- Joins a robot tool to the hollow output of a worm gearbox.
- Tool side: ISO 9409-1-40-4-M6, so 50 mm in diameter, pilot 25, four M6 on a 40 mm circle and a 6 mm pin on the same circle.
- Datum: the hub's end face.
- Hub: bore 18, 78 mm long, 30 mm outside, with a keyway 6 wide and 2.8 deep.
- The gearbox's fixed housing is level with the hub's end, from 40 to 60 mm diameter, and must not be rubbed.
- A washer and M6 screw at the hub's far end pull the part in.
- The tool face may stand at most 15 mm out.
- 15 N m; 10 kg with its centre 100 mm off the axis; knocks.
- 300 a year.

A separate flange on a stub would need a joint where the knocks arrive, so flange and shank are turned from one piece of C45 and blackened.

The flange is wider than the hub and would rub on the housing. A neck 28 mm in diameter and 3 mm long seats on the hub and holds it off. The tool's M6 threads go right through the 8 mm flange, so tool screws may stick out behind by less than 3 mm. The tool face ends up 11 mm from the hub.

The shank is 17.97 mm in diameter and uses the whole hub to resist tipping. At 77 mm it stops 1 mm short, so the washer pulls on the hub.

A 6 mm key, 32 long, carries the torque: 15 N m at 9 mm radius is 1.7 kN, or about 26 MPa on its side. The shank itself sees 13 MPa in torsion.

CAD program (CadQuery, mm):

```python
"""Tool flange."""

import math
import cadquery as cq

LEAD_IN = 0.5  # chamfer of bores, spigots and shaft ends
SLIP = 0.03  # off the shaft or spigot of a slip fit
SCREW, SCREW_PITCH, SCREW_CORE = 6, 1, 5
RUN_OUT = 3  # pitches drilled beyond a blind thread
DRILL_POINT = 140
KEY_WIDTH, KEY_LENGTH, KEY_SHAFT_DEPTH = 6, 32, 3.5  # DIN 6885 A
HUB_L, BORE = 78, 18
END_THREAD = 12
TOOL_D, TOOL_T, TOOL_NECK_D, TOOL_NECK_L, TOOL_CIRCLE, TOOL_PILOT, TOOL_PILOT_DEPTH, TOOL_PIN = 50, 8, 28, 3, 40, 25, 4, 6
TOOL_FACE = TOOL_NECK_L + TOOL_T
TOOL_SHANK, TOOL_KEY_AT = HUB_L - 1, 34


def turned(outline):
    """Revolves an outline of (radius, place along the axis) about z."""
    return cq.Workplane("XZ").polyline(outline).close().revolve(360, (0, 0, 0), (0, 1, 0))


def keyway():
    """A closed keyway in a shaft along z, on its +x side."""
    return (
        cq.Workplane("YZ", origin=(BORE / 2 - KEY_SHAFT_DEPTH, 0, -TOOL_KEY_AT))
        .slot2D(KEY_LENGTH, KEY_WIDTH, 90)
        .extrude(KEY_WIDTH)
    )


def seat(d, start, end):
    """A bore on the axis, with a lead-in at its start."""
    lead = math.copysign(LEAD_IN, end - start)
    return turned([(0, start), (d / 2 + LEAD_IN, start), (d / 2, start + lead), (d / 2, end), (0, end)])


def end_screw():
    """A blind tapped hole in the end of the shank."""
    thread_end = END_THREAD - TOOL_SHANK
    drill_end = thread_end + RUN_OUT * SCREW_PITCH
    point = SCREW_CORE / 2 / math.tan(math.radians(DRILL_POINT / 2))
    return turned([
        (0, -TOOL_SHANK), (SCREW / 2, -TOOL_SHANK), (SCREW / 2, thread_end),
        (SCREW_CORE / 2, thread_end), (SCREW_CORE / 2, drill_end), (0, drill_end + point),
    ])


def tool_flange_outline():
    shank, neck, rim = (BORE - SLIP) / 2, TOOL_NECK_D / 2, TOOL_D / 2
    return [
        (shank - LEAD_IN, -TOOL_SHANK), (shank, LEAD_IN - TOOL_SHANK), (shank, 0), (neck, 0), (neck, TOOL_NECK_L),
        (rim - LEAD_IN, TOOL_NECK_L), (rim, TOOL_NECK_L + LEAD_IN), (rim, TOOL_FACE - LEAD_IN), (rim - LEAD_IN, TOOL_FACE),
    ]


flange = (
    turned([(0, -TOOL_SHANK), *tool_flange_outline(), (0, TOOL_FACE)])
    .cut(seat(TOOL_PILOT, TOOL_FACE, TOOL_FACE - TOOL_PILOT_DEPTH))
    .cut(keyway())
    .cut(end_screw())
)

# tool screws
flange = (
    flange.faces(">Z").workplane(origin=(0, 0, TOOL_FACE))
    .rarray(TOOL_CIRCLE / 2**0.5, TOOL_CIRCLE / 2**0.5, 2, 2)
    .hole(SCREW)
)

# tool dowel
flange = (
    flange.faces(">Z").workplane(origin=(0, 0, TOOL_FACE))
    .pushPoints([(TOOL_CIRCLE / 2, 0)])
    .cskHole(TOOL_PIN, TOOL_PIN + 0.6, 90)
)

result = flange
```
